The rear wall of a small worm gear drive carries one bearing of its output shaft and locates the gear train. 800 a year.

Datum: shaft axis, z = 0 at the inner face, outside positive. Positions are (x, y) in mm.
- Bearing 20 × 32 × 7, flush with the inner face, 1.7 kN radial. Its inner ring turns.
- Gear blocks inside: countersunk M4 at (−56, −28), (−29, −28), (−51, 29), (−29, 29); 3 mm dowels at (−43, −28), (−40, 29).
- Pillars: countersunk M5 at (24, ±39), (−11, 39).
- M3 screws enter from outside at (10, ±40), (−88, ±27) for the cover, and from inside at (0, ±22) for a sensor.
- An end plate lies on the edge at x = 35, with M4 screws at y = ±26.
- A gear of 28 mm radius, axis x = −40, z = −21.5, spans y = −35.5 to −41.5.
- The worm on that axis is greased after assembly.
- Cavity: shield-shaped with rounded corners, x from −106, z to 9; y ±50 at its widest, x = −13, narrowing to ±47 at x = 25 and ±39 at x = −90.

The plate has to hold the gear centres, so accuracy matters only at the bearing seat, the dowels and the blocks' countersinks. The outline, window and notch are laser-cut from 8 mm 6061-T6. Seat, dowel holes and these countersinks are then machined in one set-up.

8 mm is the 7 mm bearing plus a 1 mm lip. The lip's 27 mm opening holds the outer ring and leaves the inner one free. The seat is 32.01 mm, a slip fit. It bears 1,700 / (32 × 7) = 7.6 MPa.

The gear reaches 28 − 21.5 = 6.5 mm into the plate's thickness. A notch 46 mm wide, open to the edge, starts 1.2 mm beside its teeth. A window of 50 × 30 mm over the worm lets a grease brush in.

The outline keeps inside the cavity and ends in a straight edge at x = 35 for the end plate. Two M4 threads, 9 mm deep, run into that edge at mid-thickness. One dowel sets each block's centre but leaves the block free to turn. Its two countersunk screws centre themselves in their cones and so set its angle. They are tightened evenly with the worm in place, which runs in both blocks and must still turn freely afterwards. The screws lie flush under the cover.

The model, in build123d:

```python
"""Rear side plate."""

from collections import namedtuple
from build123d import *

Bore = namedtuple("Bore", "at along d depth kind sink blind", defaults=("drill", 0, False))  # kind: drill, tap or ream; sink: countersink diameter
PITCH = {3: 0.5, 4: 0.7, 5: 0.8, 6: 1, 8: 1.25}  # ISO coarse threads
CLEAR = {3: 3.4, 4: 4.5, 5: 5.5, 6: 6.6, 8: 9}  # clearance holes
SINK = {3: 6.8, 4: 9, 5: 11.2}  # countersinks for ISO 10642
NX = (-1, 0, 0)
PZ = (0, 0, 1)
NZ = (0, 0, -1)
BOTH = (-1, 1)
UP = (Align.CENTER, Align.CENTER, Align.MIN)
CASE_NOSE, CASE_CROWN, CASE_TAIL, CASE_END = (40, 49), (-20, 54), (-104, 39), -110
CASE_CORNERS = (9, 17)
CASE_SCREWS = [(x, s * y) for x, y in ((10, 40), (-88, 27)) for s in BOTH]
PLATE_T = 8
PLATE_INSET = 5
PLATE_NOSE = 35
MAIN_BEARING = (20, 32, 7)
RING_PLAY = 0.01
WORM_M = 1.25
WORM_D = 17.5
WHEEL_TEETH = 50
SPUR_Y = 35.5
WORM_SPAN, MOTOR_BLOCK_T, THRUST_BLOCK_T = 23, 10, 12
MOTOR_BLOCK_HOLES, THRUST_BLOCK_HOLES = (-56, -43, -29), (-51, -40, -29)  # screw, dowel, screw
SPACERS = [(24, 39), (24, -39), (-11, -39)]
POT_EARS = 22
NOSE_SCREW_Y = 26
WORM_X = -(WORM_D + WORM_M * WHEEL_TEETH) / 2
MOTOR_BLOCK_Y, THRUST_BLOCK_Y = WORM_SPAN + MOTOR_BLOCK_T / 2, -WORM_SPAN - THRUST_BLOCK_T / 2


def at(origin, z=PZ, x=None):
    return Location(Plane(origin, x_dir=x, z_dir=z))


def bore(holes):
    """Drills the holes into the piece that is being built. Blind tapped holes are drilled three pitches deeper."""
    for h in holes:
        with Locations(at(h.at, h.along)):
            Cylinder(h.d / 2, h.depth, align=UP, mode=Mode.SUBTRACT)
            if h.sink:
                Cone(h.sink / 2, 0, h.sink / 2, align=UP, mode=Mode.SUBTRACT)
            if h.blind:
                r, depth = ((h.d - PITCH[h.d]) / 2, h.depth + 3 * PITCH[h.d]) if h.kind == "tap" else (h.d / 2, h.depth)
                Cylinder(r, depth, align=UP, mode=Mode.SUBTRACT)
                with Locations((0, 0, depth)):
                    Cone(r, 0, 0.6 * r, align=UP, mode=Mode.SUBTRACT)


def rounded(w, h, r, centre=(0, 0)):
    with BuildSketch() as shape:
        with Locations(centre):
            RectangleRounded(w, h, r)
    return shape.sketch


def case_face(inset=0):
    """The shield outline of the drive's housing, moved inward by the inset."""
    flip = lambda p: (p[0], -p[1])
    side = (CASE_NOSE, CASE_CROWN, CASE_TAIL)
    arcs = [Edge.make_three_point_arc(*points) for points in (side, map(flip, side), (CASE_TAIL, (CASE_END, 0), flip(CASE_TAIL)))]
    with BuildSketch() as shield:
        with Locations((CASE_NOSE[0] - inset, 0)):
            Rectangle(200, 200, align=(Align.MAX, Align.CENTER))
        for arc in arcs:
            with Locations(arc.arc_center):
                Circle(arc.radius - inset, mode=Mode.INTERSECT)
        fillet(shield.vertices().group_by(Axis.X)[-1], CASE_CORNERS[0] - inset)
        fillet(shield.vertices().group_by(Axis.X)[0], CASE_CORNERS[1] - inset)
    return shield.sketch


BLOCK_SCREWS = [(x, y) for places, y in ((MOTOR_BLOCK_HOLES, MOTOR_BLOCK_Y), (THRUST_BLOCK_HOLES, THRUST_BLOCK_Y)) for x in places[::2]]
BLOCK_DOWELS = [(MOTOR_BLOCK_HOLES[1], MOTOR_BLOCK_Y), (THRUST_BLOCK_HOLES[1], THRUST_BLOCK_Y)]
PLATE_LIP = 27
SIDE_PLATE_BORES = [Bore((0, 0, 0), PZ, MAIN_BEARING[1] + RING_PLAY, MAIN_BEARING[2]), Bore((0, 0, 0), PZ, PLATE_LIP, PLATE_T)]


def side_plate_face():
    with BuildSketch() as plate:
        add(case_face(PLATE_INSET))
        add(rounded(50, 30, 8, (-59, 0)), mode=Mode.SUBTRACT)
        add(rounded(46, 30, 3, (WORM_X - 2, SPUR_Y - 1.2 + 15)), mode=Mode.SUBTRACT)
    return plate.sketch


def side_plate_holes(s):
    """The plate's inner face is z = 0."""
    return [
        *(Bore((x, s * y, PLATE_T), NZ, CLEAR[4], PLATE_T, sink=SINK[4]) for x, y in BLOCK_SCREWS),
        *(Bore((x, s * y, PLATE_T), NZ, CLEAR[5], PLATE_T, sink=SINK[5]) for x, y in SPACERS),
        *(Bore((x, s * y, 0), PZ, 3, PLATE_T, "ream") for x, y in BLOCK_DOWELS),
        *(Bore((x, y, 0), PZ, 3, PLATE_T, "tap") for x, y in [*CASE_SCREWS, (0, POT_EARS), (0, -POT_EARS)]),
        *(Bore((PLATE_NOSE, t * NOSE_SCREW_Y, PLATE_T / 2), NX, 4, 9, "tap", blind=True) for t in BOTH),
    ]


s = -1

with BuildPart() as plate:
    extrude(side_plate_face() if s > 0 else side_plate_face().mirror(Plane.XZ), PLATE_T, dir=PZ)
    bore(SIDE_PLATE_BORES + side_plate_holes(s))

result = plate.part
```
